This part is the top of a drone's arm and the seat of its motor. Six make a frame, 180 a year, used in damp air.

Measure from the hub's axis along the arm. The motor, 69 mm across, stands at 600 on four M4 screws on a 32 mm circle, driven from below, and lifts 78 N.

A 5 mm web runs underneath. It sends up 22 mm tabs at 254, 465.5 and 600, one from 652.5 to 658.5, and keys from 106 to 112 and, 10 mm long, at 123.5 and 144.5. It holds nuts for M4 screws at 134, 374, 557 and 643. A 5 mm rib crosses at 600, with a 22 mm tab in the centre, 6 mm tabs ending 58.5 mm out, and nuts at 43 mm.

A ring, radii 106 to 154, lies on top, with an M4 hole at radius 130, 24.5° to one side. That side alternates from arm to arm.

Everything here meets a flat face, so one laser-cut piece of 5 mm birch plywood can be strip, motor seat and hub joint at once.

The strip is 31.5 mm wide, which leaves 13 mm of wood on each side of the web's slots. At 600 it grows to a 73.5 mm disc, just larger than the motor, with lobes that reach the ends of the rib. The motor's holes sit at 45° to the arm, between web and rib, where a key can reach the screws.

At the hub a tail spreads to one side, under the ring, and stops just short of 30°, half way to the next arm. Its bolt holds the strip 54 mm off the centreline, so the arm resists swinging sideways. A 50 mm radius blends the tail into the strip. With plain holes only, the piece can be turned over for the other hand.

The long keys get mortises 0.05 mm short, a light press. All other slots have 0.3 mm at each closed end, so only those keys set the position.

The part in CadQuery (millimetres):

```python
"""Flange. The arm's top strip with the motor's seat. Its tail runs under the ring, half way to the next arm."""

import math

import cadquery as cq

SHEET = 5  # each lot is gauged, and this size set to it
PLAY = 0.2  # along the arm, a slot is this much wider than its tab
END_PLAY = 0.3  # at each end of those tabs, so that the keys at the root alone place the flange
KEY_GRIP = 0.05  # in the hub, a mortise is as wide as the sheet and this much shorter than its key: a light press
HOLE = 4.5  # ISO 273 clearance for M4
TAB = 22
EDGE_TAB = 6  # tabs in open notches: at the lobes' ends and the ring's opening
ARMS = 6
PITCH = 360 / ARMS
MOTOR_R = 600
HUB_R = 154
RING_IN_R = 106  # the ring's opening, for a seed bottle up to 200 across; a wider one wedges in the cradle that the six webs' inner edges make
RING_SCREW_R = 134
RING_KEY, RING_KEY_PITCH = 10, 21  # one on each side of the screw, through flange and ring: they take the 310 N along the arm that full thrust, 78 N at the motor, levers up at the hub
TAIL_BOLT_R = (HUB_R + RING_IN_R) / 2
TAIL_BOLT_ANGLE = 24.5  # from the arm
FLANGE_W = 31.5
FLARE_RADIUS = 50
TAIL_GAP = 0.3  # between two flanges under the ring
DISC_D = 73.5
LOBE = 58.5  # from the motor's axis to the end of a lobe
LOBE_SCREW = 43
MOTOR_PCD = 32  # four M4 in the base of the motor
MID_SCREW_R = 374
TIP_R = MOTOR_R + LOBE
ARM_SCREWS = (MID_SCREW_R, MOTOR_R - LOBE_SCREW, MOTOR_R + LOBE_SCREW)
ARM_TABS = ((RING_SCREW_R + ARM_SCREWS[0]) / 2, (ARM_SCREWS[0] + ARM_SCREWS[1]) / 2)  # the long tabs, half way between screws


def slot(length, end_play=END_PLAY, play=PLAY):
    """The slot for a tab that lies along x: its length and width."""
    return length + 2 * end_play, SHEET + play


def mortise(length):
    """The tight slot for a key that lies along x: it bears on both ends and both cheeks."""
    return slot(length, -KEY_GRIP / 2, 0)


def root_mortises():
    """What one web's root passes through, in its flange and in the ring: a notch at the opening and two closed mortises."""
    return (
        cq.Workplane("XY")
        .pushPoints([(RING_IN_R, 0)])
        .rect(*slot(2 * EDGE_TAB, play=0))
        .pushPoints([(RING_SCREW_R + side * RING_KEY_PITCH / 2, 0) for side in (-1, 1)])
        .rect(*mortise(RING_KEY))
        .extrude(SHEET)
    )


# tail: a sector of the ring
half_pitch = math.radians(PITCH / 2)
tail_end = half_pitch - math.asin(TAIL_GAP / 2 / HUB_R)
flange = (
    cq.Workplane("XY")
    .moveTo(TAIL_GAP / 2 / math.sin(half_pitch), 0)
    .lineTo(HUB_R, 0)
    .threePointArc(
        (HUB_R * math.cos(tail_end / 2), HUB_R * math.sin(tail_end / 2)),
        (HUB_R * math.cos(tail_end), HUB_R * math.sin(tail_end)),
    )
    .close()
    .extrude(SHEET)
    .pushPoints([(TIP_R / 2, 0)])
    .slot2D(TIP_R, FLANGE_W)
    .extrude(SHEET)
    .pushPoints([(0, 0)])
    .circle(RING_IN_R)
    .cutBlind(SHEET)
    .edges("|Z")
    .edges(cq.selectors.NearestToPointSelector((HUB_R, FLANGE_W / 2, SHEET / 2)))
    .fillet(FLARE_RADIUS)
    .pushPoints([(MOTOR_R, 0)])
    .circle(DISC_D / 2)
    .extrude(SHEET)
    .pushPoints([(MOTOR_R, 0)])
    .slot2D(2 * LOBE, FLANGE_W, 90)
    .extrude(SHEET)
)

# slots for the keys and tabs of web and rib
flange = (
    flange.cut(root_mortises())
    .pushPoints([(r, 0) for r in (*ARM_TABS, MOTOR_R)])
    .rect(*slot(TAB))
    .cutBlind(SHEET)
    .pushPoints([(TIP_R, 0)])
    .rect(*slot(2 * EDGE_TAB))
    .cutBlind(SHEET)
    .pushPoints([(MOTOR_R, 0)])
    .rect(*reversed(slot(TAB)))
    .cutBlind(SHEET)
    .pushPoints([(MOTOR_R, -LOBE), (MOTOR_R, LOBE)])
    .rect(*reversed(slot(2 * EDGE_TAB)))
    .cutBlind(SHEET)
)

flange = (
    flange.pushPoints([(r, 0) for r in (RING_SCREW_R, *ARM_SCREWS)])
    .circle(HOLE / 2)
    .cutBlind(SHEET)
    .polarArray(TAIL_BOLT_R, TAIL_BOLT_ANGLE, 360, 1)
    .circle(HOLE / 2)
    .cutBlind(SHEET)
    .center(MOTOR_R, 0)
    .rarray(1, 2 * LOBE_SCREW, 1, 2)
    .circle(HOLE / 2)
    .cutBlind(SHEET)
    .polarArray(MOTOR_PCD / 2, 45, 360, 4)
    .circle(HOLE / 2)
    .cutBlind(SHEET)
)

result = flange
```
